This rocker takes the lift motion of a walking machine from a toggle and passes it to a bar that works two legs, one at each side of the body.

Datum: the rocker's axis, with z = 0 at the toggle's inner side. It swings freely on a 22 mm shaft, in two bushes 25 mm outside and 20 long. The toggle's pin lies at (−47, −18), in a bush 10 outside and 8 long, between links whose inner faces lie at z = −0.2 and 8.2. The bar, 22 mm thick, lies at (31, −7) parallel to the shaft and sticks out on both sides; it must not turn or tilt in the rocker. The next lever on the shaft begins at z = −35.4.

The toggle pushes with up to 3.3 kN at 50 strokes a minute. Make two a year.

The toggle acts 50 mm from the shaft, so the arm passes up to 3.3 × 50 = 166 N m to a bar only 32 mm from the axis. That is 5.2 kN on the bar, and it sets the shape: a long hub with both bores and a thin arm for the toggle.

The hub is 40 mm long, exactly the two bushes, from z = −32 to 8. It stays 3.4 mm clear of the next lever. The bar is bonded into a reamed 22 mm bore of the same length. Between the two bores 8.3 mm of steel remain, with 3.5 mm round the bushes and 4 mm round the bar.

The toggle's arm is 8 mm thick to fit between the links. At the hub's edge it is 24 mm wide, and the push bends it with about 150 MPa. In 42CrMo4 with a yield of 750 that leaves room for shocks.

It is milled from one block, so no joint carries the torque. The arm runs into the hub with a radius of 5.5.

CAD program (build123d, mm):

```python
"""Inner lift arm."""

import cmath
from collections import namedtuple
from math import acos, radians, tan
from build123d import *

LEAD_IN = 0.3
LEVER_T = 8
BUSH_D = 10
EYE_R = 7.5
BLEND = 5.5
LIFT_TIP = 32 - 80j
STRIDE_TIP = 28 + 58j
Rocker = namedtuple("Rocker", "end side anchor crank prongs lift_tip stride_tip lift_y", defaults=[0])
ROCKERS = {  # tripod A: outer rear legs and right front leg; B: the others
    "rear A": Rocker(1, 1, -25 + 12j, -45 - 15j, (82 - 8j, 78 + 7j), LIFT_TIP, STRIDE_TIP),
    "front A": Rocker(-1, 1, -30 + 12j, -50 - 4j, (77 - 14j, 86 + 12j), 20 - 82j, 31 + 56.5j, lift_y=-4),
    "rear B": Rocker(1, -1, -15 + 19j, -47 - 18j, (91 - 4j, 77 + 3j), LIFT_TIP, STRIDE_TIP),
    "front B": Rocker(-1, -1, -11 + 16j, -46 - 2j, (95 - 15j, 89 + 14j), 33.5 - 60.5j, 27.5 + 58j),
}
ROCKER_BUSH = 20
ARM_HUB = 16
SHAFT_BUSH = 25
TIE = 31 - 7j
TIE_D = 22
Z = Vector(0, 0, 1)
PITCH = {3: 0.5, 4: 0.7, 5: 0.8, 6: 1, 8: 1.25, 12: 1, 16: 1, 18: 1}


def xy(point):
    return point.real, point.imag


def at(origin, z=Z, x=None):
    return Plane(origin, x_dir=x, z_dir=z).location


def outline(*corners):
    """A polygon through corners (x, y) or (x, y, radius)."""
    with BuildSketch() as sketch:
        area = sum(a[0] * b[1] - a[1] * b[0] for a, b in zip(corners, corners[1:] + corners[:1]))
        Polygon(*[c[:2] for c in corners[:: 1 if area > 0 else -1]], align=None)
        for x, y, radius in (c for c in corners if len(c) == 3):
            fillet(sketch.vertices().sort_by_distance((x, y, 0))[0], radius)
    return sketch.sketch


def webs(*chains, blend=0):
    """Eyes (point, radius) joined by their tangents, chain by chain; blend rounds the inside corners."""
    with BuildSketch() as sketch:
        for chain in chains:
            if len(chain) == 1:
                with Locations(xy(chain[0][0])):
                    Circle(chain[0][1])
            for (a, ra), (b, rb) in zip(chain, chain[1:]):
                along, lean = (b - a) / abs(b - a), cmath.rect(1, acos((ra - rb) / abs(b - a)))
                left, right = along * lean, along / lean
                with BuildLine():
                    ThreePointArc(xy(a + ra * left), xy(a - ra * along), xy(a + ra * right))
                    Line(xy(a + ra * right), xy(b + rb * right))
                    ThreePointArc(xy(b + rb * right), xy(b + rb * along), xy(b + rb * left))
                    Line(xy(b + rb * left), xy(a + ra * left))
                make_face()
    return blended(sketch.sketch, blend) if blend else sketch.sketch


def blended(shape, radius):
    """An outline with its inside corners rounded."""
    with BuildSketch() as sketch:
        add(shape)
        offset(amount=radius)
        offset(amount=-radius)
    return sketch.sketch


def turned(*profile):
    """A solid of revolution about z from corners (diameter, z) or (diameter, z, chamfer)."""
    with BuildPart() as part:
        with BuildSketch(Plane.XZ) as section:
            add(outline(*[(c[0] / 2, c[1]) for c in profile]))
            for d, z, size in (c for c in profile if len(c) == 3):
                chamfer(section.vertices().sort_by_distance((d / 2, z, 0))[0], size)
        revolve(axis=Axis.Z)
    return part.part


Bore = namedtuple("Bore", "kind at along d depth through mouth")


def plain(point, along, d, depth, through=True, mouth=0):
    return Bore("drill", Vector(point), Vector(along).normalized(), d, depth, through, mouth)


def reamed(point, along, d, depth, through=True):
    return plain(point, along, d, depth, through, d + 2 * LEAD_IN)._replace(kind="ream")


def drilled(blank, *bores, studs=()):
    """The blank with its holes. studs: outside threads (d, from z, to z) on the piece's axis."""
    with BuildPart() as part:
        add(blank)
        for b in bores:
            wall = [(b.mouth, 0), (b.d, (b.mouth - b.d) / 2)] if b.mouth else [(b.d, 0)]
            wall.append((b.d, b.depth))
            if b.kind == "tap" and not b.through:
                wall += [(b.d - PITCH[b.d], b.depth), (b.d - PITCH[b.d], b.depth + 2 * PITCH[b.d])]
            point = 0 if b.through or b.kind in ("flat", "bore") else wall[-1][0] / 2 / tan(radians(59))
            add(at(b.at, b.along) * turned((0, 0), *wall, (0, wall[-1][1] + point)), mode=Mode.SUBTRACT)
    piece = part.part
    piece.blank, piece.bores = blank, bores
    piece.threads = [thread(False, b.d, b.at, b.at + b.along * b.depth) for b in bores if b.kind == "tap"]
    piece.threads += [thread(True, d, Z * start, Z * end) for d, start, end in studs]
    return piece


def thread(male, d, start, end):
    return {"male": male, "d": d, "pitch": PITCH[d], "from": list(start), "to": list(end)}


def layered(*layers):
    """A blank from layers (sketch, from z, to z)."""
    with BuildPart() as part:
        for sketch, low, high in layers:
            extrude(Plane.XY.offset(low) * sketch, high - low, dir=Z)
    return part.part


def handed(rocker, blank, *bores):
    """A rocker drawn with x outward and z away from the body's middle, mirrored where its corner of the body asks."""
    if rocker.end == rocker.side:
        flipped = lambda v: Vector(-v.X, v.Y, v.Z)
        blank, bores = blank.mirror(Plane.YZ), [b._replace(at=flipped(b.at), along=flipped(b.along)) for b in bores]
    return drilled(blank, *bores)


rocker, core, width = ROCKERS["rear B"], [(0, ARM_HUB), (TIE, 15)], 2 * ROCKER_BUSH
foot = LEVER_T - width
blank = layered((webs(core), foot, 0), (webs(core, [(0, 14), (rocker.crank, EYE_R)], blend=BLEND), 0, LEVER_T))
seats = reamed((0, 0, foot), Z, SHAFT_BUSH, width), reamed((*xy(TIE), foot), Z, TIE_D, width), reamed((*xy(rocker.crank), 0), Z, BUSH_D, LEVER_T)

result = handed(rocker, blank, *seats)
```
